- Front wall of a drying oven's cabinet, round the chamber's mouth.
- Datum: cabinet's left side and the bench (x right, z up).
- It closes the front between side walls (inner faces x = 1 and 809), top (underside z = 745) and floor (underside z = 26). The floor's front edge turns up 22 mm behind this wall, to be welded to it.
- Chamber liner: 522 × 532 outside, centred at (478, 366). It rests on its floor and grows 2.5 mm taller at 300 °C. Four 5.5 mm shoulder screws steady it at x = 191 and 765, z = 166 and 566.
- A silicone seal's 2 mm flange lies on the front face, 16 mm out from the liner, and must stay down.
- Door strike, M8, at (182, 371): 150 N pull, taken by a 3 mm brace behind.
- Control column: M4 screws at x = 14 and 131, z = 106 and 666; cables pass near z = 540 and 140.
- Cooling air enters at z = 682–745.
- 1,500 a year.

This wall has to steady a chamber that grows, without gripping it. It is 1 mm DC01 steel, turret punched, folded and powder coated with the welded cabinet. Laps 13 mm deep at the top and both sides take the spot welds. The brace carries the door's pull, so the sheet can stay thin.

The mouth is 530 × 540 mm, 4 mm clear of the liner all round. The shoulder screws sit in 11 × 5.8 mm slots that point away from the middle of the liner's floor. The upper screws are 546 mm from there and move 546 × 17×10⁻⁶ × 275 = 2.6 mm; the slots allow 2.75 mm.

Twelve tabs, lanced from the sheet, hold the seal. Each stands over its own opening, with its underside 1.8 mm in front of the wall's face, so it doesn't clamp the 2 mm flange against the sheet but presses it 0.2 mm into the opening. That keeps the flange down, and no separate clips are needed.

Two 90 × 130 mm openings pass the column's cables. Cooling air enters through 92 upright slots, 30 × 3 mm.

The part in build123d (millimetres):

```python
"""Front frame."""

from build123d import *

T = 1
BEND = 2
WIDTH = 810
HEIGHT = 720
FOOT = 26
TOP = FOOT + HEIGHT
LAP = 13
AXIS_X, AXIS_Z = 478, 366  # middle of chamber and fan
VENT_COUNT, VENT_PITCH, VENT_SLOT, VENT_Z = 92, 6, (3, 30), 724
COLUMN_W = 145
FRONT_Y = -67
BEZEL_Z = 553
SWITCH_Z = 112
DOOR_T = 49
DOOR_BACK = FRONT_Y + DOOR_T
HANDLE_X = 174
HANDLE_Z = 403
STRIKE_AT = (8, -32)
CHAMBER_W = 520
CHAMBER_H = 530
SLIDE_SLOT = (11, 5.8)
SEAL_TAB, TAB_PITCH, TAB_OUT = (10, 12, 2.8), 160, 15  # lanced from the front frame: width, length, step
CLEAT_REACH = 26
CLEAT_SPAN = 400
RIGHT, LEFT, BACK, FRONT, UP, DOWN = (Vector(v) for v in [(1, 0, 0), (-1, 0, 0), (0, 1, 0), (0, -1, 0), (0, 0, 1), (0, 0, -1)])
CUT, PM = Mode.SUBTRACT, (-1, 1)


def at(way, x, y, z):
    """An upright place whose z axis points that way."""
    return Plane((x, y, z), x_dir=RIGHT if way.Z else UP.cross(way), z_dir=way).location


def on_axis(y, u=0, v=0, way=FRONT):
    return at(way, AXIS_X + u, y, AXIS_Z + v)


def grid(w, h):
    return [(i * w / 2, j * h / 2) for j in PM for i in PM]


COLUMN_SCREWS = [at(BACK, COLUMN_W / 2 + x, 0, FOOT + HEIGHT / 2 + z) for x, z in grid(COLUMN_W - 28, 560)]
PAN = on_axis(DOOR_BACK + T, way=BACK)
STRIKE = at(FRONT, HANDLE_X + STRIKE_AT[0], 0, HANDLE_Z + STRIKE_AT[1])
CLEATS = [face * Pos(u, v) * Rot(0, 0, 180 * (u < 0)) for face, w in ((on_axis(T), CHAMBER_W + 2 * T), (PAN * Pos(0, 0, -T), CHAMBER_W)) for u, v in grid(w, CLEAT_SPAN)]  # of liner and pan
CLEAT_SCREWS = [c * Pos(CLEAT_REACH, 0) for c in CLEATS]
LINER_FOOT = on_axis(0, 0, -CHAMBER_H / 2)  # stays where it is as the liner grows
SEAL_TABS = [on_axis(0) * Rot(0, 0, 90 * i) * Pos(k * TAB_PITCH, -size / 2 - TAB_OUT) for i, size in enumerate((CHAMBER_H, CHAMBER_W) * 2) for k in (-1, 0, 1)]


def block(low, high, mode=Mode.ADD):
    with Locations(low):
        Box(*(Vector(high) - Vector(low)), align=Align.MIN, mode=mode)


def holes(places, d, reach=4):
    with Locations(*places):
        Cylinder(d / 2, 2 * reach, mode=CUT)


def pierce(place, sketch, reach=2):
    extrude(place * sketch, reach, both=True, mode=CUT)


def slots(length, width, across, up, pitch, upright=False):
    with BuildSketch() as field:
        with GridLocations(*pitch, across, up):
            SlotOverall(length, width, rotation=90 * upright)
    return field.sketch


def slide_slots(places, still):
    """Slots that point away from the place that stays still, so that what is screwed to them can grow."""
    for place in places:
        away = place.position - still.position
        pierce(Plane(place.position, x_dir=(away.X, 0, away.Z), z_dir=FRONT).location, slots(*SLIDE_SLOT, 1, 1, (0, 0)))


def pressed_strip(top, width, t=T):
    """A strip that is cut along its sides and pressed out of the sheet; top is its upper face, as (x, z)."""
    with BuildPart() as strip:
        with BuildSketch(Plane.XZ):
            Polygon(*top, *[(x, z - t) for x, z in top[::-1]], align=None)
        extrude(amount=width / 2, both=True)
    return strip.part


def window(w, h, r=0):
    with BuildSketch() as opening:
        RectangleRounded(w, h, r) if r else Rectangle(w, h)
    return opening.sketch


def flange(start, end, way, height, t=T, past=0):
    """A wall bent that way at an inside radius of t. start to end is its outer corner, with the sheet on the left; its flat runs on past both ends."""
    along = Vector(end) - Vector(start)
    plane = Plane(start, x_dir=way.cross(along), z_dir=along)
    with BuildPart() as wall:
        with BuildSketch(plane):
            with Locations((2 * t, 2 * t)):
                Circle(2 * t)
                Circle(t, mode=CUT)
            Rectangle(2 * t, 2 * t, align=Align.MIN, mode=Mode.INTERSECT)
        extrude(amount=along.length)
        with Locations(plane):
            block((0, 2 * t, -past), (t, height, along.length + past))
    add(wall.part)


left, right, top = T, WIDTH - T, TOP - T
with BuildPart() as frame:
    block((left + BEND, 0, FOOT), (right - BEND, T, top - BEND))
    flange((left + BEND, 0, top), (right - BEND, 0, top), BACK, LAP)
    flange((right, 0, top - BEND), (right, 0, FOOT), BACK, LAP)
    flange((left, 0, FOOT), (left, 0, top - BEND), BACK, LAP)
    pierce(at(FRONT, AXIS_X, 0, VENT_Z), slots(*VENT_SLOT[::-1], VENT_COUNT, 1, (VENT_PITCH, 0), True))
    pierce(on_axis(0), window(CHAMBER_W + 10, CHAMBER_H + 10))  # the liner stands clear of it
    for z in (BEZEL_Z - 10, SWITCH_Z + 30):  # for the cables to display and switch
        pierce(at(FRONT, COLUMN_W / 2, 0, z), window(90, 130))
    holes(COLUMN_SCREWS, 4.5)
    slide_slots(CLEAT_SCREWS[:4], LINER_FOOT)
    holes([STRIKE], 9)
    width, length, step = SEAL_TAB
    for place in SEAL_TABS:  # the seal's flange is tucked under them
        pierce(place, window(width, length))
        add(place * Rot(0, 0, 90) * pressed_strip([(-length / 2, 0), (step - length / 2, step), (length / 2 - 0.4 * step, step)], width))

result = frame.part
```
